Turning half of a three-port valve for dilute acids and alkalis; 1,500 a year.

Datum: the fixed sealing face, z up, valve axis, mm.
- Fixed face: lapped, with three 1.5 mm passages on one line, the middle one on the axis, the others 3.9 away; these lean 40°, so they open 2 long.
- At 0° the middle joins the +y passage, at 180° the other. The third stays shut.
- Thrust disc, 12.6 across, presses up with 260 N; its top is at z -5.5.
- Three drive pins, 3 mm, on R10.5 at 0, 180 and 270°, tips at z -4.5. Motor torque up to 0.55 N m.
- Spindle head below: 28 across, top at z -8.5.
- Housing bore 42. A leak must drip outside a 28 mm dam, top at z -15.5.
- Pressure up to 1.2 MPa on a blocked line. 5 to 40 °C.

Sealing pressure has to exceed 1.2 MPa with only 260 N, so the contact must be small. I raise a 14 mm land by 1 mm; less its groove it has 143 mm², which gives 1.8 MPa.

One groove, 2 mm wide and 1.2 deep, runs from the axis to the outer passage. It leaves 2.1 mm of land to the edge and 1.9 mm to the shut passage.

PTFE withstands the titrants and slides easily, though it creeps, so the springs must follow it. The thrust disc fits a 2 mm deep recess that centres the rotor and carries the load directly under the land. Three pins on four possible places allow only one way of fitting. At 0.55 N m each presses with 17 N, about 2 MPa on the PTFE.

A skirt with a 30 mm bore hangs past the spindle and 1 mm below the dam's top, so drips fall outside it. The rotor is turned, its groove and pin holes are milled, and the land is lapped last.

CAD program (build123d, mm):

```python
"""Valve rotor. Its z = 0 is the underside round the recess, 7.5 below the sealing face."""

import math
from build123d import *

def sin(degrees):
    return math.sin(math.radians(degrees))


def cos(degrees):
    return math.cos(math.radians(degrees))


def tan(degrees):
    return math.tan(math.radians(degrees))


def on_circle(r, count, start=0):
    return [(r * cos(start + 360 * k / count), r * sin(start + 360 * k / count)) for k in range(count)]


UP = (Align.CENTER, Align.CENTER, Align.MIN)
deck_rim = 134
deck_drop = 1.5
deck_z = deck_rim - deck_drop
port_deep = 9.5
port_pitch = 12.7
shelf_z = 71
shelf_t = 3
pillar_h = 15
valve_z = shelf_z + shelf_t + pillar_h
valve_h = 32
clamp_z = valve_z + valve_h
stator_t = 8.5
stator_z = clamp_z - stator_t  # the sealing face
passage_lean = 40  # the outer passages run in toward the axis, so that a small land covers all three
passage_r = port_pitch - (deck_z - port_deep - stator_z) * tan(passage_lean)
rotor_d, rotor_t, land_d, land_h, groove_w, groove_deep = 34, 7.5, 14, 1, 2, 1.2
rotor_z, skirt_bore, skirt_l = stator_z - rotor_t, 30, 9  # the skirt sheds a leak into the gutter, outside the dam
valve_pins = on_circle(10.5, 4, 180)[:3]
thrust_t = 4
thrust_z = rotor_z - 2
spring_pocket = 12.7


def chamfered(points):
    """A turned contour of (radius, z) or (radius, z, chamfer), with its chamfers worked in."""
    out = []
    for k, point in enumerate(points):
        if len(point) == 2:
            out.append(point)
            continue
        for other in (points[k - 1], points[(k + 1) % len(points)]):
            share = point[2] / math.dist(point[:2], other[:2])
            out.append(tuple(a + (b - a) * share for a, b in zip(point[:2], other[:2])))
    return out


def half_section(points):
    with BuildSketch(Plane.XZ) as sketch:
        Polygon(*chamfered(points), align=None)
    return sketch.sketch


def turned(outside, inside=None):
    """The half section of a turned piece; outside runs upward, inside downward."""
    return half_section(outside + (inside or [(0, outside[-1][1]), (0, outside[0][1])]))


rotor_pin_hole, rotor_recess = (3.1, 4), thrust_z + thrust_t - rotor_z
valve_rotor_outside = [(rotor_d / 2, -skirt_l), (rotor_d / 2, rotor_t - land_h, 0.5), (land_d / 2, rotor_t - land_h), (land_d / 2, rotor_t)]
valve_rotor_inside = [(0, rotor_t), (0, rotor_recess), (spring_pocket / 2, rotor_recess), (spring_pocket / 2, 0), (skirt_bore / 2, 0), (skirt_bore / 2, -skirt_l)]

with BuildPart() as rotor:
    revolve(turned(valve_rotor_outside, valve_rotor_inside), Axis.Z)
    with Locations(*valve_pins):
        Cylinder(rotor_pin_hole[0] / 2, rotor_pin_hole[1], align=UP, mode=Mode.SUBTRACT)
    with BuildSketch(Plane((0, passage_r / 2, rotor_t))):  # joins the middle passage to a neighbour
        SlotCenterToCenter(passage_r, groove_w, rotation=90)
    extrude(amount=-groove_deep, mode=Mode.SUBTRACT)

result = rotor.part
```
